- Front door of a small control cabinet, 232 mm wide and 316 high, in a dusty workshop; 40 a year.
- Positions from the door's centre, seen from outside, right and up positive.
- Touch panel at (8, 76): body 127 × 101 mm, with M4 screws at ±72 and ±40.
- Stop switch at (8, -68): 30 mm barrel, M4 screws at ±24 sideways. It gets hit hard.
- Quarter-turn lock, 16 mm thread, at (-85, 2).
- Two hinges on the right edge, 100 mm above and below the centre, each with one 4.2 mm tapping screw into the door's side, 9.5 mm in front of the middle of the gap.
- The door shuts on a foam edge seal with a 3 mm gap.
- It must be earthed, by an M6 stud welded to its inner face at (70, -125); the stud is a part of its own.

A flat sheet would bend under a blow on the stop switch and wouldn't press evenly on the seal. So the door is a tray: 1.5 mm DC01 with a 20 mm flange folded up on all four sides. The flanges stiffen the face, press their edges into the foam and give the hinge screws a side wall to bite into.

The corners are welded shut before coating, otherwise dust gets in past the seal.

All openings are laser cut in the flat. The panel's window is 128 × 102 mm, half a millimetre clear all round, and the panel's own frame covers the edge. The switch gets a 30.5 mm hole and the lock 16.5. Powder coat insulates, so the earth stud inside is masked. At 40 a year, cutting and folding need no tooling of their own.

CAD program (build123d, mm):

```python
"""Control door. Seen from inside, so y points down."""

from build123d import *

CLEAR = {4: 4.5, 5: 5.5, 6: 6.6, 8: 9, 10: 11, 12: 13.5, 16: 17.5, 20: 21}
SHEET_T = 1.5
DOOR_H = 20
DOOR_GAP = 3
HINGE_AT = (-100, 100)
HINGE_HOLES = (-13.5, 9.5)
LOCK_INSET = 31
CABINET = (232, 316, 148)
SCREEN_AT, SCREEN_SCREWS = (8, 76), [(x, z) for x in (-72, 72) for z in (-40, 40)]
SWITCH_AT, SWITCH_SCREWS, DOOR_LOCK_AT = (8, -68), [(-24, 0), (24, 0)], (LOCK_INSET - CABINET[0] / 2, 2)
UP = Rot(0, 0, 0)
FORE = Rot(0, 90, 0)
SIDES = (1, -1)
HANG = (Align.CENTER, Align.CENTER, Align.MAX)
CUT = Mode.SUBTRACT


def outline(*corners, plane=Plane.XY):
    """A polygon; a third number is that corner's radius."""
    points = [c[:2] for c in corners]
    clockwise = sum(a[0] * b[1] - a[1] * b[0] for a, b in zip(points, points[1:] + points[:1])) < 0
    with BuildSketch(plane) as sketch:
        Polygon(*(points[::-1] if clockwise else points), align=None)
        for x, y, *radius in corners:
            if radius:
                fillet(sketch.vertices().sort_by_distance((x, y, 0))[0], radius[0])
    return sketch.sketch


def folded(path, t, r, plane=Plane.XY):
    """The section of sheet t thick that is folded along this middle line, with inside radius r."""
    spots = [Vector(*p) for p in path]
    normals = [Vector(a.Y - b.Y, b.X - a.X).normalized() for a, b in zip(spots, spots[1:])]
    sides = []
    for hand in SIDES:
        corners = []
        for k, spot in enumerate(spots):
            before, after = normals[max(k - 1, 0)], normals[min(k, len(normals) - 1)]
            p, turn = spot + (before + after) * (hand * t / 2 / (1 + before.dot(after))), before.cross(after).Z
            corners.append((p.X, p.Y, r if turn * hand > 0 else r + t) if abs(turn) > 1e-6 else (p.X, p.Y))
        sides += corners[::hand]
    return outline(*sides, plane=plane)


def on_face(points, z, way=UP):
    return [Pos(x, y, z) * way for x, y in points]


def holes(mouths, d, depth):
    with Locations(*mouths):
        Cylinder(d / 2, depth, align=HANG, mode=CUT)


def pad(length, width, r, z, h, mode=Mode.ADD, at=(0, 0)):
    extrude(Pos(*at, z) * outline(*[(x * length / 2, y * width / 2, r) for x, y in ((-1, -1), (1, -1), (1, 1), (-1, 1))]), amount=h, mode=mode)


def tray(length, width, height):
    """Sheet with four flanges folded up."""
    t = SHEET_T
    for plane, span, reach in ((Plane.XZ, length, width), (Plane.YZ, width, length)):
        edge = (span - t) / 2
        extrude(folded([(-edge, height), (-edge, t / 2), (edge, t / 2), (edge, height)], t, t, plane), amount=reach / 2 - 2 * t, both=True)


def door(size, lock):
    tray(size[0], size[1], DOOR_H)
    holes([Pos(size[0] / 2, y, DOOR_H + DOOR_GAP / 2 - HINGE_HOLES[1]) * FORE for y in HINGE_AT], 3.2, SHEET_T)
    holes(on_face([lock], SHEET_T), 16.5, SHEET_T)


inside = lambda at, points: on_face([(at[0] + x, -at[1] - z) for x, z in points], SHEET_T)
with BuildPart() as lid:
    door(CABINET, (DOOR_LOCK_AT[0], -DOOR_LOCK_AT[1]))
    pad(128, 102, 2, 0, SHEET_T, CUT, (SCREEN_AT[0], -SCREEN_AT[1]))
    holes(inside(SCREEN_AT, SCREEN_SCREWS) + inside(SWITCH_AT, SWITCH_SCREWS), CLEAR[4], SHEET_T)
    holes(inside(SWITCH_AT, [(0, 0)]), 30.5, SHEET_T)

result = lid.part
```
